- Outer side and carrier of a derailleur's cage; it pushes the chain down to the small ring.
- Datum: x rearward, y outward, z up (mm). The inner plate's chain side is at y = 1.4, and 12.5 must stay clear for the chain.
- The inner plate has a 1.4 thick tab to be joined on top of this part, with its upper face at z = 0.
- Pivot bolt: 5.95 shank along x at y 6.0, z 6.9. It needs support at both ends of a 12 mm spring coil, in front of a link face at x = −0.1 and ahead of another at x = 16.2.
- Rivet: 3.42 tail at y −5.5, z 1.4, behind a link whose rear face is at x = 14.0. Load 250 N.
- Tail screw: M4 at x 79, z −40.2.
- Ring of 52 teeth: tip radius 109, centred at x 0, z −127 with the cage fully out. As the cage comes in, its 21.5 mm links swing from 38° to 8° off the z axis, and this plate passes over the teeth.
- Outdoors; 50,000 a year.

Plate, bridge and both pivot ears can come from one strip of 1.8 mm DC01, pierced, blanked and folded with 1 mm bend radii. That keeps the pivot holes tied to this plate's chain side without a joint between them.

The ears stand at x = −2.1 and 14.2, each 0.2 mm clear of the link face next to it. Their 6.0 mm holes are reamed in line after brazing. The rear ear reaches inward to take the rivet in a 3.5 mm hole.

The bridge's top is 1.4 mm down, so that the inner plate's tab lies on it. Two half-sheared pips, 0.8 mm high, set where the tab stops.

The lower edge follows a 110 mm radius, which clears the large ring's teeth by about 2 mm with the cage fully out. That isn't enough: coming in, the cage sinks by 21.5 × (cos 8° − cos 38°) = 4.3 mm while this plate passes over the ring, so it would strike the teeth, by up to 2.5 mm. The derailleur must be clamped 4.5 mm higher on the seat tube, which puts the ring's centre at z −131.5 with the cage fully out; about 2 mm then stays clear at the lowest point. Two slots 3.5 mm wide take out metal along the plate. After brazing the cage is case-hardened against wear and chromed, and the pivot holes are honed last.

CAD program (FreeCAD, mm):

```python
"""Outer plate."""

import FreeCAD as App
import Part
from FreeCAD import Vector
from math import cos, radians, sin, sqrt, tan


def polar(radius, angle, about=(0, 0)):
    return about[0] + radius * cos(radians(angle)), about[1] + radius * sin(radians(angle))


LINK_L = 21.5
REST = 8
OUTER_TOP, INNER_TOP = (33, 12.2), (21.5, 6.7)  # y, z of the links' upper pivots from the clamp's centre; CAGE_Y, CAGE_Z is this part's datum there
OUTER_LOW, INNER_LOW = polar(LINK_L, REST - 90, OUTER_TOP), polar(LINK_L, REST - 90, INNER_TOP)
PIVOT_D = 6
RIVET_D = 3.5
CAGE_Y, CAGE_Z = 30, -16
INNER_T, OUTER_T, CAGE_W = 1.4, 1.8, 12.5  # CAGE_W passes an 8 mm chain
BEND_R = 1
NECK = 0.7, 13.2  # x of the bridge's edges
TAIL = (79, -40.2)
TAIL_HOLE = 4.3
LAP_R = BEND_R + INNER_T
LAP, PIP_D, PIP_H = (LAP_R, 9), 2, 0.8  # y of the lap
PIPS = [(x, LAP[1] + PIP_D / 2) for x in (NECK[0] + 3.2, NECK[1] - 3.2)]
OUTER_Y, BRIDGE_Z, EAR_ROOT = INNER_T + CAGE_W, -INNER_T - OUTER_T, BEND_R - INNER_T
OUTER_PLATE = [(NECK[0], BRIDGE_Z - BEND_R, 0), (NECK[0], -6.2, 1.4), (-16, -0.3, 6.5), (-16, -15, 5.5), (38, -18.4, 110),
               (*polar(6, -82, TAIL), 4.1), (*polar(6, 8, TAIL), 4.1), (45.5, -10.7, 125), (NECK[1], -5, 0.9),
               (NECK[1], BRIDGE_Z - BEND_R, 0)]  # x, z; its lower edge follows a ring of 52 teeth
SLOTS, SLOTS_W = [((36, -15), (46.8, -19.7)), ((54.3, -23.5), (63, -29.4))], 3.5
EAR_XS, EAR_Y = (NECK[0] - BEND_R - OUTER_T, NECK[1] + BEND_R), 11.2  # their front faces and outer edge
EAR_HOLE, RIVET_HOLE = [(y - CAGE_Y, z - CAGE_Z) for y, z in (OUTER_LOW, INNER_LOW)]
FRONT_EAR = [(EAR_Y, EAR_ROOT, 0), (EAR_Y, 12, 5), (0.9, 12, 5), (0.9, 4, 4), (LAP[0], 1.5, 4), (LAP[0], EAR_ROOT, 0)]  # y, z
REAR_EAR = [(EAR_Y, EAR_ROOT, 0), (EAR_Y, 14, 5), (-10.8, 6.3, 4.9), (-10.8, -3.9, 5), (-0.6, -3.9, 4.2), (-0.6, 1.6, 1),
            (LAP[0], 1.6, 1), (LAP[0], EAR_ROOT, 0)]

X, Y = Vector(1, 0, 0), Vector(0, 1, 0)
XZ = App.Rotation(X, 90)  # normal to -y
YZ = App.Rotation(Vector(1, 1, 1), 120)  # normal to +x
ROOT = App.Rotation(X, -90)  # x, -z; normal to +y


def line(start, end):
    return Part.LineSegment(start, end).toShape()


def arc(start, middle, end):
    return Part.Arc(start, middle, end).toShape()


def rounded(corners):
    """The outline through the corners (u, v, radius); the first corner is sharp."""
    points = [Vector(u, v, 0) for u, v, _ in corners]
    edges, last = [], points[0]
    for i in range(1, len(corners)):
        corner, radius = points[i], corners[i][2]
        if not radius:
            edges.append(line(last, corner))
            last = corner
            continue
        back = (points[i - 1] - corner).normalize()
        ahead = (points[(i + 1) % len(points)] - corner).normalize()
        half = back.getAngle(ahead) / 2
        start = corner + back * (radius / tan(half))
        middle = corner + (back + ahead).normalize() * (radius / sin(half) - radius)
        end = corner + ahead * (radius / tan(half))
        edges += [line(last, start), arc(start, middle, end)]
        last = end
    edges.append(line(last, points[0]))
    return Part.Face(Part.Wire(edges))


def fold(y0, y1, top, thickness):
    """Section (y, z) of a leaf from y0 to y1 that bends down at y0."""
    way, radius = (1 if y1 > y0 else -1), BEND_R + thickness
    y, z = y0 + way * radius, top - radius  # centre of the bend
    outer = [
        Vector(y0, z, 0),
        Vector(y - way * radius * sqrt(0.5), z + radius * sqrt(0.5), 0),
        Vector(y, top, 0),
    ]
    inner = [
        Vector(y, top - thickness, 0),
        Vector(y - way * BEND_R * sqrt(0.5), z + BEND_R * sqrt(0.5), 0),
        Vector(y - way * BEND_R, z, 0),
    ]
    tip, under = Vector(y1, top, 0), Vector(y1, top - thickness, 0)
    return Part.Face(Part.Wire([
        arc(*outer),
        line(outer[2], tip),
        line(tip, under),
        line(under, inner[0]),
        arc(*inner),
        line(inner[2], outer[0]),
    ]))


def slot(start, end, width):
    """Slot with its end arcs centred on start and end."""
    start, end = Vector(*start, 0), Vector(*end, 0)
    along = (end - start).normalize() * (width / 2)
    across = Vector(-along.y, along.x, 0)
    return Part.Face(Part.Wire([
        line(start + across, end + across),
        arc(end + across, end + along, end - across),
        line(end - across, start - across),
        arc(start - across, start - along, start + across),
    ]))


def extruded(face, origin, rotation, length):
    """The face extruded along its normal, then turned and moved to the origin."""
    solid = face.extrude(Vector(0, 0, length))
    solid.Placement = App.Placement(origin, rotation)
    return solid


plate = extruded(rounded(OUTER_PLATE), Vector(0, OUTER_Y, 0), XZ, -OUTER_T)
plate = plate.cut(Part.makeCylinder(TAIL_HOLE / 2, OUTER_T, Vector(TAIL[0], OUTER_Y, TAIL[1]), Y))
for start, end in SLOTS:
    plate = plate.cut(extruded(slot(start, end, SLOTS_W), Vector(0, OUTER_Y, 0), XZ, -OUTER_T))

# bridge
bridge = fold(OUTER_Y + OUTER_T, LAP[0], -INNER_T, OUTER_T)
plate = plate.fuse(extruded(bridge, Vector(NECK[0], 0, 0), YZ, NECK[1] - NECK[0]))

# roots of the ears
for x in (EAR_XS[0], EAR_XS[1] + OUTER_T):
    root = fold(x, sum(NECK) / 2, -BRIDGE_Z, OUTER_T)
    plate = plate.fuse(extruded(root, Vector(0, LAP[0], 0), ROOT, EAR_Y - LAP[0]))

# half-sheared
for x, y in PIPS:
    pip = Part.makeCylinder(PIP_D / 2, PIP_H, Vector(x, y, -INNER_T))
    dimple = Part.makeCylinder(PIP_D / 2, PIP_H, Vector(x, y, BRIDGE_Z))
    plate = plate.fuse(pip).cut(dimple)

front_ear = extruded(rounded(FRONT_EAR), Vector(EAR_XS[0], 0, 0), YZ, OUTER_T)
front_ear = front_ear.cut(Part.makeCylinder(PIVOT_D / 2, OUTER_T, Vector(EAR_XS[0], *EAR_HOLE), X))

rear_ear = extruded(rounded(REAR_EAR), Vector(EAR_XS[1], 0, 0), YZ, OUTER_T)
for hole, diameter in ((EAR_HOLE, PIVOT_D), (RIVET_HOLE, RIVET_D)):
    rear_ear = rear_ear.cut(Part.makeCylinder(diameter / 2, OUTER_T, Vector(EAR_XS[1], *hole), X))

result = plate.fuse(front_ear).fuse(rear_ear).removeSplitter()
Part.show(result)
```
